A machine's cabinet ends on the left in a hollow pillar with controls and wiring inside. This is its outer skin; a wall against the base closes the inner side. Measure outward from the base's side, front and rear from the cabinet's mid-depth, and up from the floor. Front and back lie 400 mm from mid-depth, and a 2 mm cap ends at 1,450.

On the front, 74 mm out, sit 22 mm buttons at 828, 1,060, 1,126, 1,192, 1,258 and 1,340. On the back, 72 mm out, sit an M25 cable gland at 270 and a main switch at 1,100, with M4 screws on a 48 mm square. From outside, a driver must reach M8 screws with 13 mm heads, 358 mm front and rear, at 215, 320 and 425, and M6 pairs 18 mm apart: 136 front and 372 rear at 1,428, and 372 rear at 935. Electricians need wide access through the side, which a door then closes, screwed to ledges that are welded inside the skin. 60 a year.

One sheet of 2 mm DC01, laser cut and bent to a U, gives front, side and back without a seam. It is 150 mm deep, which puts the buttons in the middle of the front and leaves room for the switch behind. It runs from 70 mm above the floor to 1,448, where the cap goes on. The bends have an inside radius of 8 mm, so the pillar has no sharp corner toward the aisle.

For the wiring, the side has an opening of 460 × 1,220 mm. It is set 110 mm to the rear and ends 60 mm before the back, so the rear screws stay outside it.

Twelve holes of 14 mm lie straight in line with the screws. That passes a 13 mm head as well as the driver, so the closed pillar can be bolted on from outside. Buttons get 22.3 mm holes. After welding it is powder coated.

The part in CadQuery (millimetres):

```python
"""Left pillar shell.

x runs from the machine's middle: the base's side lies at x = -1000, and outward is -x.
y runs to the rear from mid-depth, and z up from the floor.
The shell is drawn at positive x first, and then mirrored.
"""

import cadquery as cq

CLEAR = {3: 3.4, 4: 4.5, 5: 5.5, 6: 6.6, 8: 9, 10: 11, 12: 13.5}  # ISO 273 clearance holes


def grid(us, vs):
    return [(u, v) for u in us for v in vs]


def both(size, middle=0):
    return (middle - size, middle + size)


BASE_TUBE = 80
BASE_X = 1000
BASE_Y = 398
BASE_RAIL_Y = BASE_Y - BASE_TUBE / 2
LEG_BOLTS = (215, 320, 425)
SKIN = 2
CABINET_X, CABINET_Y, ROOF_Z = 1150, 400, 1450
PILLAR_Z = (70, ROOF_Z - SKIN)
PILLAR_R = 8
DOOR_SIZE, DOOR_AT = (460, 1220), (110, 770)  # service door in each pillar's side
STRIP_X = 1074
STOP_BUTTON_Z, BUTTON_Z, BUTTON_HOLE = 1340, (1258, 1192, 1126, 1060, 828), 22.3  # IEC 60947-5-1 holes
ACCESS_HOLE = 14
CROSS_TUBES = ((-130, 1428), (378, 1428), (378, 935))
CROSS_BOLTS = grid([-6], both(9))
MAINS_GLAND, ISOLATOR_AT = (-1072, 270), (-1072, 1100)  # on the back of the left pillar

PILLAR_BOLTS, TUBE_BOLTS = grid(both(BASE_RAIL_Y), LEG_BOLTS), [(y + u, z + v) for y, z in CROSS_TUBES for u, v in CROSS_BOLTS]
ISOLATOR_SCREWS = grid(both(24, ISOLATOR_AT[0]), both(24, ISOLATOR_AT[1]))


def pillar_block(x, y, r):
    """A block from the base's side out to x, with its two outer upright edges rounded."""
    return (
        cq.Workplane("XY", origin=(BASE_X, 0, PILLAR_Z[0]))
        .box(x - BASE_X, 2 * y, PILLAR_Z[1] - PILLAR_Z[0], centered=(False, True, False))
        .edges("|Z and >X")
        .fillet(r)
    )


def pillar_shell():
    side = cq.Workplane("YZ", origin=(CABINET_X - SKIN, 0, 0))
    front = cq.Workplane("XZ", origin=(0, SKIN - CABINET_Y, 0))
    door = (
        cq.Workplane("XY")
        .box(SKIN, *DOOR_SIZE)
        .edges("|X")
        .fillet(12)
        .translate((CABINET_X - SKIN / 2, *DOOR_AT))
    )
    # the straight way in for screw and driver
    access = side.pushPoints(PILLAR_BOLTS + TUBE_BOLTS).circle(ACCESS_HOLE / 2).extrude(SKIN)
    buttons = front.pushPoints(grid([STRIP_X], (STOP_BUTTON_Z, *BUTTON_Z))).circle(BUTTON_HOLE / 2).extrude(SKIN)
    return (
        pillar_block(CABINET_X, CABINET_Y, PILLAR_R + SKIN)
        .cut(pillar_block(CABINET_X - SKIN, CABINET_Y - SKIN, PILLAR_R))
        .cut(door)
        .cut(access)
        .cut(buttons)
    )


def make_left_pillar_shell():
    back = cq.Workplane("XZ", origin=(0, CABINET_Y, 0))
    return (
        pillar_shell()
        .mirror("YZ")
        .cut(back.pushPoints([MAINS_GLAND]).circle(25.2 / 2).extrude(SKIN))
        .cut(back.pushPoints([ISOLATOR_AT]).circle(13 / 2).extrude(SKIN))
        .cut(back.pushPoints(ISOLATOR_SCREWS).circle(CLEAR[4] / 2).extrude(SKIN))
    )


result = make_left_pillar_shell()
```
